Design the fixed ring of a slewing bearing. It sits on an iron hub, which is height zero, round a 334.9 mm pilot that stands 4 mm up to that face. From below, 23 M16 bolts come through the hub on a 295 mm circle at 15 degree steps, with one place free. Four M8 threads in the hub lie on the same circle, midway between bolts. Forty-four 22 mm balls run on a 348 mm circle, 23 mm up, inside an outer ring of 349 mm bore. They have to go in after the unsplit rings are nested. A seal lip rubs on the top face, 42.5 mm up, at about 328 mm diameter. The bore is 265 mm, and 200 mm of it must stay clear. Worst loads, one at a time, are 555 kN axial, 60 kN m tilting and 253 kN sideways. The race needs fresh grease yearly.

A 60 kN m moment puts about 22 kN on the worst ball, so the race must be hard and its backing tough. 42CrMo4 does both: a rolled ring is turned and drilled, the race is induction hardened, then ground.

The groove is a gothic arch of 11.5 mm radius, so each ball can bear at 45 degrees upward or downward. The M16 holes are blind, 30 mm of thread, and leave 7.3 mm of steel behind the race. The balls enter through a 25 mm radial hole, placed where the free bolt position is, since a bolt there would cross it. A 10 mm hole from the top, right through, takes a pin that locks the hole's plug and can be driven out from below, once the ring is off its hub.

The M8 heads are sunk and, like the pin hole, end inside 312 mm, clear of the seal's track. A skirt 3 mm deep fits over the pilot. An M8 x 1 nipple thread in the bore leads grease to the race.

CAD program (CadQuery, mm):

```python
"""Inner ring, top up. The hub's face, height zero in the brief, is at z = 29 here."""

import cadquery as cq
import math

BORE = 265
MESH_Z = 52
FIXED_THREAD = (16, 2, 30, 36)
RACE_NIPPLE_THREAD = (8, 1, 8, 11)
GREASE_D = 4
RACE_D = 348
BALL_D = 22
GROOVE_R, RACE_PLAY = 11.5, 0.02
ARCH = (GROOVE_R - BALL_D / 2 - RACE_PLAY) * math.sin(math.radians(45))  # each arc's centre lies so far off the ball's, both ways
FILLING_D = 25
FILLING_MOUTH = 30
PIN_D = 10
PIN_R = 151
INNER_TOP, HUB_TOP = 71.5, 29
RING_SCREW_ANGLE, RING_SCREW_HOLE, BORE_NIPPLE_ANGLE = 37.5, (9, 15, 9.5), 67.5  # hole, counterbore and its depth
INNER_D = RACE_D - 1
PILOT_D = 335
SKIRT_Z = 26
FIXED_CIRCLE = 295
FIXED_PLACES = 24


def polar(r, angle):
    return r * math.cos(math.radians(angle)), r * math.sin(math.radians(angle))


def radial(r, angle, way=1):
    """A plane at the height of the balls, its normal pointing out (way 1) or in (-1)."""
    return cq.Plane(origin=(*polar(r, angle), MESH_Z), xDir=(0, 0, 1), normal=(*polar(way, angle), 0))


def tapped(plane, points, d, pitch, depth, drilled):
    """The tool for tapped holes at the points, running along the plane's normal."""
    thread = cq.Workplane(plane).pushPoints(points).circle(d / 2).extrude(depth)
    drill = cq.Workplane(plane).pushPoints(points).circle((d - pitch) / 2).extrude(drilled)
    return thread.union(drill)


FIXED_HOLES = [polar(FIXED_CIRCLE / 2, -90 + k * 360 / FIXED_PLACES) for k in range(1, FIXED_PLACES)]  # the plug takes one place
PIN_PLACE = (0, -PIN_R)
RING_SCREWS = [polar(FIXED_CIRCLE / 2, RING_SCREW_ANGLE + 90 * k) for k in range(4)]
BORE_NIPPLE = radial(BORE / 2 - 0.1, BORE_NIPPLE_ANGLE)
INNER_RING_SIDE = [(INNER_D / 2 - 1, SKIRT_Z), (INNER_D / 2, SKIRT_Z + 1), (INNER_D / 2, INNER_TOP - 1), (INNER_D / 2 - 1, INNER_TOP)]
INNER_RING_INSIDE = [(BORE / 2 + 1, INNER_TOP), (BORE / 2, INNER_TOP - 1), (BORE / 2, HUB_TOP + 0.5), (BORE / 2 + 0.5, HUB_TOP),
                     (PILOT_D / 2 - 0.5, HUB_TOP), (PILOT_D / 2, HUB_TOP - 0.5), (PILOT_D / 2, SKIRT_Z + 0.5), (PILOT_D / 2 + 0.5, SKIRT_Z)]


def raceway(side, radius=GROOVE_R):
    """Gothic arch groove: side 1 cuts the outer ring, -1 the inner ring."""
    x = RACE_D / 2 - side * ARCH
    half = math.sqrt(radius**2 - ARCH**2)
    return (
        cq.Workplane("XZ")
        .moveTo(x - half, MESH_Z)
        .threePointArc((x, MESH_Z - ARCH + radius), (x + half, MESH_Z))
        .threePointArc((x, MESH_Z + ARCH - radius), (x - half, MESH_Z))
        .close()
        .revolve(360, (0, 0, 0), (0, 1, 0))
    )


ring = (
    cq.Workplane("XZ")
    .polyline(INNER_RING_SIDE + INNER_RING_INSIDE)
    .close()
    .revolve(360, (0, 0, 0), (0, 1, 0))
    .cut(raceway(-1))
)
ring = ring.cut(tapped(cq.Plane(origin=(0, 0, HUB_TOP)), FIXED_HOLES, *FIXED_THREAD))
ring = (
    ring.copyWorkplane(cq.Workplane("XY", origin=(0, 0, INNER_TOP)))
    .pushPoints(RING_SCREWS)
    .cboreHole(*RING_SCREW_HOLE)
    .pushPoints([PIN_PLACE])  # through, so that the pin can be driven out
    .hole(PIN_D)
)
ring = (  # filling hole
    ring.copyWorkplane(cq.Workplane(radial(BORE / 2 - 1, -90, -1)))
    .pushPoints([(0, 0)])
    .cskHole(FILLING_D, FILLING_MOUTH, 90, (INNER_D - BORE) / 2 + 2)
)
ring = ring.cut(tapped(BORE_NIPPLE, [(0, 0)], *RACE_NIPPLE_THREAD))
ring = ring.cut(cq.Workplane(BORE_NIPPLE).circle(GREASE_D / 2).extrude((INNER_D - BORE) / 2))

result = ring
```
